The truck's plastic oil tank stands on a 15 mm steel shelf, and a strap holds it down. Something must keep it from sliding off the shelf's front edge when the truck brakes. Two such pieces go on each truck, so 300 a year.

Datum is the shelf's underside at its front edge. The tank is 336 mm wide, and its front wall runs parallel to that edge, almost flush with it. The wall leans back 6° and has a 16 mm radius at the bottom. The pieces sit 100 mm inboard and 40 mm outboard of the tank's middle. A removable hood passes 18 mm in front of the shelf edge.

Full, the tank weighs 35 kg. Allow 1 g forwards, which is 343 N; the outboard piece, nearer the tank's middle, takes 245 N of it. The tank must still lift straight out, and nothing may cut into its wall.

With only 18 mm in front of the shelf, the stop has to be flat. I cut it from 6 mm S355 plate and weld it upright against the shelf's edge, which leaves 12 mm to the hood.

It is 50 mm high. The lower 15 mm covers the shelf's edge for the weld, and 35 mm stands above the shelf, well past the tank's bottom radius, so it catches the wall's foremost line, where that radius ends. If the outboard piece's whole 245 N acted at the top, the plate would see about 19 MPa where it leaves the shelf.

The base is 80 mm wide for weld length and the top 60 mm. Its upper corners have 8 mm radii, so they do not score the plastic as the tank is lowered in. Those radii round only the plate's two points, and the wall slides down past the long top edge almost touching: left sharp, that edge could cut into it. So the edges on the tank's side are rounded by 1 mm, along the top, round the corners and down the sides; they are ground after cutting, before the piece is welded on. The flat face still reaches 34 mm above the shelf, and the bottom edge stays square for the weld. The face has no hook or lip, and the tank lifts straight out.

The part in build123d (millimetres):

```python
"""Tank stop, drawn lying flat: on the truck Y points up from the shelf's underside, and Z away from the tank."""

from functools import cache
from build123d import *

TAB_T = 6


def outline(*corners, mode=Mode.ADD):
    """A closed outline in the sketch; a corner's third number is its radius."""
    face = Face(Wire.make_polygon([c[:2] for c in corners]))
    for x, y, r in (c for c in corners if len(c) > 2):
        face = face.fillet_2d(r, [face.vertices().sort_by_distance((x, y, 0))[0]])
    add(face, mode=mode)


def mirrored(half):
    """An outline's right half, followed by its left."""
    return [*half, *((-c[0], *c[1:]) for c in half[::-1])]


@cache
def make_tank_stop():
    with BuildPart() as p:
        with BuildSketch():
            outline(*mirrored([(40, 0), (30, 50, 8)]))
        extrude(amount=TAB_T)
        fillet(p.edges().group_by(Axis.Z)[0].sort_by(Axis.Y)[1:], 1)  # the tank's wall slides down past these edges; the bottom one stays square
    return p.part


result = make_tank_stop()
```
